The back of a toy robot's left hand closes over sprung fingers, a thumb and the wrist hub. Datum: wrist axis at the hand's upper end; y up, z from the palm joint towards the back, x negative towards the thumb.

- Wrist hub: a 3.6 mm square key on the y axis, standing on its corner, between flanges 1.8 mm apart. The inner flange is 6.8 mm across. A 60 N pull is shared with the palm.
- Palm: meets this part at z 0 down to y -20.4. It has a screw seat at (-4.8, -9.4), z -4.5. Its two eyes at x ±6.2 reach up to z 5.8 round the fingers' pin, which is 2 mm thick and 22 mm long. This part must cover the pin's ends.
- Thumb: a tongue 7.8 mm wide lies from z 0 to -4.5, with a 4.55 mm hole on that screw's axis. It must not lift.
- Fingers: four at 6.2 mm pitch turn about y -21, z 3.2, and reach up to z 5.5 there. They open by 45° towards the back, and then reach z 6.8 at y -21.4. Their 6 mm wide tail pushes up with 2 N at y -15.4. When shut, its upper face is at z 7.1 there and slopes up towards the wrist at 25°.

Yearly need: 100,000.

One screw should close the hand, so this shell does several jobs at once. It is an ABS moulding with 1.5 mm walls, which fit between the hub's flanges. The thumb side is thicker, up to 3.5 mm at the joint, as its edge reaches in towards the palm. It takes about five times as long to cool as the rest, and would sink if it were fed through the thin walls, so the mould must be gated into this side.

A 4.4 mm boss runs from the back, through the thumb's hole, to the palm's seat at z -4.5. The screw then holds the palm, and the boss keeps the thumb from pulling out. A 1.2 mm rib across the boss holds the thumb's tongue down.

The wrist end has half of a square socket with 0.12 mm of play. Half the pull presses on about 11 mm² of wall, which gives 2.7 MPa.

A short rib ends on the tail's sloping upper face and stops the fingers when shut. At the finger end the opening has an arch over each finger, 6 to 6.9 mm high. It clears the barrel by 0.5 mm, the palm's eyes by 0.2 mm and the fully opened fingers by about 0.1 mm. The back runs 1.1 mm past the palm, to just beyond the knuckles' axis, so its sides keep the pin in.

A raised panel and a pip decorate the outside.

CAD program (build123d, mm):

```python
"""Left hand back."""

import math
from bisect import bisect
from functools import cache
from itertools import accumulate
from build123d import *

WALL = 1.5
DRAFT = 0.7
ROOT_R = 0.4
KNUCKLE = (-21, 3.2)  # down the hand, and toward its back
PILOT_D = 1.7
BOSS_D = 4.4
HUBS = dict(neck=dict(shank=14.2, ring=(12, 1.5), bore=8, key=10.6, flange=17.4, rib=12, collar=2.2),
            shoulder=dict(shank=9.2, ring=(7, 1.5), bore=4, key=6.2, flange=12.4, rib=9.4, collar=0),
            wrist=dict(shank=5.3, ring=(4, 1), bore=1.8, key=3.6, flange=8, rib=6.6, collar=0))
HAND = [(-1, -8.2, -8, 8.2, 6.2, 6.2, 2.8), (4, -13.4, -11, 11.6, 8.8, 8, 2.9), (9, -16.2, -12.2, 13.3, 9.8, 8.4, 3.1),
        (15, -15.6, -12.6, 14, 9.6, 7.4, 3.6), (22, -14.2, -12.6, 14.1, 8.6, 4.6, 4.1)]
HAND_END, BACK_END, HAND_PANEL, HAND_PIP = -20.4, -21.5, (-9, 9.5, -17.6, -4.5, 2.5), (-6.6, -15.2)
SCALLOP = (6, 6.9, 1.6)  # of the back's edge over each finger: from and to what height, and its radius
HAND_SCREW = (-4.8, -9.4)
HAND_JOINT = -4.5
FINGER_PITCH = 6.2
TAIL = (8.2, 6, 2.4)
TAIL_ANGLE = 25
SPRING_AT = -15.4
CUT = Mode.SUBTRACT
SLOPE = math.tan(math.radians(DRAFT))


def oblong(x0, x1, y0, y1, *radius):
    return [(x0, y0, *radius), (x1, y0, *radius), (x1, y1, *radius), (x0, y1, *radius)]


def contour(outline, z, inset=0.0):
    """The edges of an anticlockwise outline of corners (x, y) or (x, y, radius), set in by inset."""
    corners, edges = [], []
    for k, (x, y, *radius) in enumerate(outline):
        a = (Vector(x, y) - Vector(*outline[k - 1][:2])).normalized()
        b = (Vector(*outline[(k + 1) % len(outline)][:2]) - Vector(x, y)).normalized()
        turn = math.atan2(a.cross(b).Z, a.dot(b))
        tip = Vector(x, y, z) + Vector(-a.Y - b.Y, a.X + b.X) * inset / (1 + a.dot(b))
        r = max(radius[0] - inset * math.copysign(1, turn), 0.3) if radius else 0
        run = r * math.tan(abs(turn) / 2)
        corners.append((tip - a * run, tip + (b - a).normalized() * r * (1 / math.cos(turn / 2) - 1), tip + b * run, r))
    for (start, middle, end, r), following in zip(corners, corners[1:] + corners[:1]):
        if r:
            edges.append(Edge.make_three_point_arc(start, middle, end))
        edges.append(Edge.make_line(end, following[0]))
    return edges


def tiers(outline, *levels):
    """A solid through the outline at each (z, inset)."""
    rings = [contour(outline, z, inset) for z, inset in levels]
    faces = [Face(Wire(rings[0])), Face(Wire(rings[-1]))]
    for low, high in zip(rings, rings[1:]):
        for a, b in zip(low, high):
            flat = a.geom_type == GeomType.LINE
            faces.append(Face(Wire.make_polygon([a @ 0, a @ 1, b @ 1, b @ 0])) if flat else Face.make_surface_from_curves(a, b))
    return Solid(Shell(faces)).fix()


def slab(outline, z0, z1, inset=0.0, slope=SLOPE):
    """The outline at z0, narrowing by the draft toward z1."""
    return tiers(outline, (z0, inset), (z1, inset + abs(z1 - z0) * slope))


def rib(outline, z0, z1, slope=SLOPE):
    """The outline at its free end z0, widening by the draft toward its root z1."""
    return tiers(outline, (z0, 0), (z1, -abs(z1 - z0) * slope))


def tub(outline, rim, top, bevel=0.0, wall=0.0, slope=SLOPE):
    """A half shell's body from its rim to its bevelled top; with wall, the room inside, which runs 1 past the rim."""
    way, past = math.copysign(1, top - rim), bool(wall)
    lean = (abs(top - rim) - bevel) * slope
    if bevel - 0.59 * wall < 0.3:
        return slab(outline, rim - way * past, top - way * wall, wall - past * SLOPE)
    return tiers(outline, (rim - way * past, wall - past * SLOPE), (top - way * (bevel + 0.41 * wall), lean + wall), (top - way * wall, lean + bevel + 0.41 * wall))


def peg(at, d, z0, z1, taper=1):
    """A round pin or core pin of diameter d at z0. It narrows by the draft toward z1; with taper -1 it widens, with 0 it is straight."""
    base, length = Plane((*at, z0), z_dir=(0, 0, z1 - z0)), abs(z1 - z0)
    return Solid.make_cone(d / 2, d / 2 - taper * length * SLOPE, length, base) if taper else Solid.make_cylinder(d / 2, length, base)


def turned(profile, at=(0, 0)):
    """A profile of (radius, z) revolved about z."""
    face = Face(Wire.make_polygon([(r, 0, z) for r, z in profile]))
    return Pos(*at) * Solid.revolve(face, 360, Axis.Z)


def cuboid(x0, x1, y0, y1, z0, z1):
    return Solid.make_box(abs(x1 - x0), abs(y1 - y0), abs(z1 - z0), Plane((min(x0, x1), min(y0, y1), min(z0, z1))))


def one(shape):
    """The single solid that a boolean leaves."""
    (solid,) = shape.solids()
    return solid


def handed(build):
    """Lets a function that draws a left-hand piece give its mirror image too, for side -1."""
    left = cache(build)
    return cache(lambda side=1: left() if side > 0 else left().mirror(Plane.XY))


def prism(points, along):
    return Solid.extrude(Face(Wire.make_polygon(points)), along)


def within(solid, limit):
    return solid if limit is None else one(solid.intersect(limit))


def cove(at, d, tip, floor, taper=1, radius=ROOT_R):
    """The round in which a post, of diameter d at its tip and drafted as a peg is, runs into a flat floor."""
    way = math.copysign(1, tip - floor)
    r, top, under = d / 2 + taper * SLOPE * (abs(tip - floor) - radius) - 0.02, floor + way * radius, floor - way * 0.3
    arc = Edge.make_tangent_arc((r + radius, 0, floor), (-1, 0, 0), (r, 0, top))
    back = Wire.make_polygon([arc @ 1, (r - 0.3, 0, top), (r - 0.3, 0, under), (r + radius, 0, under), arc @ 0], close=False)
    return Pos(*at) * Solid.revolve(Face(Wire([arc, *back.edges()])), 360, Axis.Z)


def boss(at, tip, root, limit=None, deep=None, floor=None):
    """A boss for a screw, from its tip to its root in the wall, with its pilot hole. floor: the flat face that it is rounded into."""
    way = math.copysign(1, root - tip)
    add(within(peg(at, BOSS_D, tip, root, -0.75), limit))
    if floor is not None:
        add(cove(at, BOSS_D, tip, floor, 0.75))
    add(pilot(at, tip, way, deep or min(abs(root - tip) - 0.6, 16)), mode=CUT)


def pilot(at, tip, way, deep):
    r = PILOT_D / 2
    return turned([(0, tip), (r + 0.25, tip), (r, tip + way * 0.4), (r - 0.0095 * deep, tip + way * deep), (0, tip + way * deep)], at)


def key_bar(kind, start, end, play=0.0):
    """The square key of a hub, along x and standing on a corner."""
    r = (HUBS[kind]["key"] + play) / math.sqrt(2)
    return prism([(start, r, 0), (start, 0, r), (start, -r, 0), (start, 0, -r)], (end - start, 0, 0))


def section(x, y0, y1, high, n, base, slope):
    """Half a superellipse across x, from y0 to y1, standing on z = base; it leans in by the draft."""
    y, half, rise = (y0 + y1) / 2, (y1 - y0) / 2, high - base
    lean = min(slope * abs(rise), 0.6 * half)
    turns = [k * math.pi / 400 for k in range(401)]
    ups = [abs(math.sin(t)) ** (2 / n) if 0 < k < 400 else 0 for k, t in enumerate(turns)]
    fine = [Vector(x, y + (half - lean * u) * math.copysign(abs(math.cos(t)) ** (2 / n), math.cos(t)), base + rise * u) for t, u in zip(turns, ups)]
    run = [0, *accumulate((b - a).length for a, b in zip(fine, fine[1:]))]
    spots = [(bisect(run, s := run[-1] * k / 12) - 1, s) for k in range(1, 12)]
    points = [fine[0], *(fine[i] + (fine[i + 1] - fine[i]) * ((s - run[i]) / (run[i + 1] - run[i])) for i, s in spots), fine[-1]]
    ways = [Vector(0, -lean, way * rise).normalized() * (run[-1] / 12) for way in (1, -1)]
    return Wire([Edge.make_spline(points, ways, parameters=list(range(13)), scale=False), Edge.make_line((x, y0, base), (x, y1, base))])


def even(rows, count):
    """Rows at even steps, on curves that pass through the given ones and never overshoot them."""
    steps = [math.hypot(b[0] - a[0], max(abs(v - u) for u, v in zip(a[1:4], b[1:4]))) for a, b in zip(rows, rows[1:])]
    rates = [[(v - u) / h for u, v in zip(a, b)] for a, b, h in zip(rows, rows[1:], steps)]
    slopes = [rates[0], *([2 * p * q / (p + q) if p * q > 0 else 0 for p, q in zip(a, b)] for a, b in zip(rates, rates[1:])), rates[-1]]
    out = []
    for i in range(count):
        s, k = i * sum(steps) / (count - 1), 0
        while k < len(steps) - 1 and s > steps[k]:
            s, k = s - steps[k], k + 1
        t, h = s / steps[k], steps[k]
        out.append([(1 + 2 * t) * (1 - t) ** 2 * a + t * (1 - t) ** 2 * h * p + t * t * (3 - 2 * t) * b + t * t * (t - 1) * h * q
                    for a, b, p, q in zip(rows[k], rows[k + 1], slopes[k], slopes[k + 1])])
    return out


def sculpted(rows, way, wall=0.0, dome=None, count=14):
    """A half body lofted along x through rows (x, y0, y1, height, fullness), on the +z or -z side; with wall, the room inside.
    dome: (x of its tip, fullness there, its own fullness across and in height) closes the last row."""
    laid = []
    for k, (x, y0, y1, high, n) in enumerate(rows):
        a, b = rows[max(k - 1, 0)], rows[min(k + 1, len(rows) - 1)]
        thick = [wall * math.hypot(1, (b[i] - a[i]) / (b[0] - a[0])) for i in (1, 2, 3)]
        laid.append((x, y0 + thick[0], y1 - thick[1], high - thick[2], n))
    if dome:
        (x, y0, y1, high, n), (tip, last, across, up) = laid[-1], dome
        for t in (0.15, 0.3, 0.45, 0.6, 0.72, 0.82, 0.9, 0.95, 0.98, 0.995, 0.9992):
            f, g = ((1 - t**power) ** (1 / power) for power in (across, up))
            if f > 0.09:
                laid.append((x + (tip - wall - x) * t, y0 * f, y1 * f, high * g, n + (last - n) * t))
    laid = even(laid, count)
    near = [(laid[max(k - 1, 0)], laid[min(k + 1, count - 1)]) for k in range(count)]
    steep = [min(math.hypot(1, (b[2] - a[2]) / (b[0] - a[0])), 3) for a, b in near]
    return Solid.make_loft([section(x, y0, y1, way * high, n, -way * 0.3 * bool(wall), 0.026 * s) for (x, y0, y1, high, n), s in zip(laid, steep)])


@cache
def hand_body(way, wall=0.0, room=False):
    """The back overhangs the thumb and the knuckles."""
    rows = [(y, palm_edge if way < 0 else min(edge + 2, palm_edge) if room and y < -HAND_END else edge, rear, back if way > 0 else palm, n) for y, edge, palm_edge, rear, back, palm, n in HAND]
    ends = tub(oblong(-30, 30, BACK_END - 0.3 * wall * room if way > 0 else HAND_END, -0.25), -way * 0.5, way * 30, wall=max(wall, 0))
    return within(sculpted(rows, way, wall, count=7).rotate(Axis.Z, -90), ends)


def hand_half(way):
    add(hand_body(way))
    add(hand_body(way, WALL, True), mode=CUT)
    add(Rot(0, 0, -90) * key_bar("wrist", -1, WALL + 0.6, 0.12), mode=CUT)


def finger_way():
    """The opening in the end of the hand's back, with an arch over each finger."""
    (low, high, r), half, lean = SCALLOP, FINGER_PITCH / 2 + 0.15, 0.1
    tops = [corner for k in range(4) for corner in (((1.5 - k) * FINGER_PITCH + half - 1, high, r), ((1.5 - k) * FINGER_PITCH - half + 1, high, r), ((1 - k) * FINGER_PITCH, low))][1:-2]
    edge = 1.5 * FINGER_PITCH + half
    outline = [(-edge - lean, -1), (edge + lean, -1), (edge, high, 2.6), *tops, (-edge, high, 2.6)]
    return Pos(0, HAND_END + 0.9) * Rot(90, 0, 0) * tiers(outline, (0, 0), (4, 0))


def on_tail(shape, opened=0):
    """From the tail's own frame, in which it lies along y from the knuckle."""
    return Pos(0, *KNUCKLE) * Rot(TAIL_ANGLE - opened, 0, 0) * shape


@handed
def make_hand_back():
    x, y = HAND_SCREW
    with BuildPart() as shell:
        hand_half(1)
        add(finger_way(), mode=CUT)
        add(within(slab(oblong(*HAND_PANEL), 5, 15), hand_body(1, -0.4)).cut(hand_body(1, 0.7)))
        add(within(peg(HAND_PIP, 2.4, 9, 12), hand_body(1, -0.7)))
        add(within(rib(oblong(x - 3.6, x + 3.6, y - 0.6, y + 0.6), 0, 12), hand_body(1, 0.7)))  # holds the thumb's tongue down
        boss(HAND_SCREW, HAND_JOINT, 12, hand_body(1, 0.7).fuse(cuboid(x - 3, x + 3, y - 3, y + 3, HAND_JOINT, 1)), 12)
        stop = within(rib(oblong(-1.6, 1.6, SPRING_AT - 1.2, SPRING_AT + 0.2), 5, 12), hand_body(1, 0.7))  # of the shut fingers
        add(stop.cut(on_tail(cuboid(-5, 5, 0, 12, -5, TAIL[2] / 2 + 0.02))))
    return shell.part


result = make_hand_back(1)
```
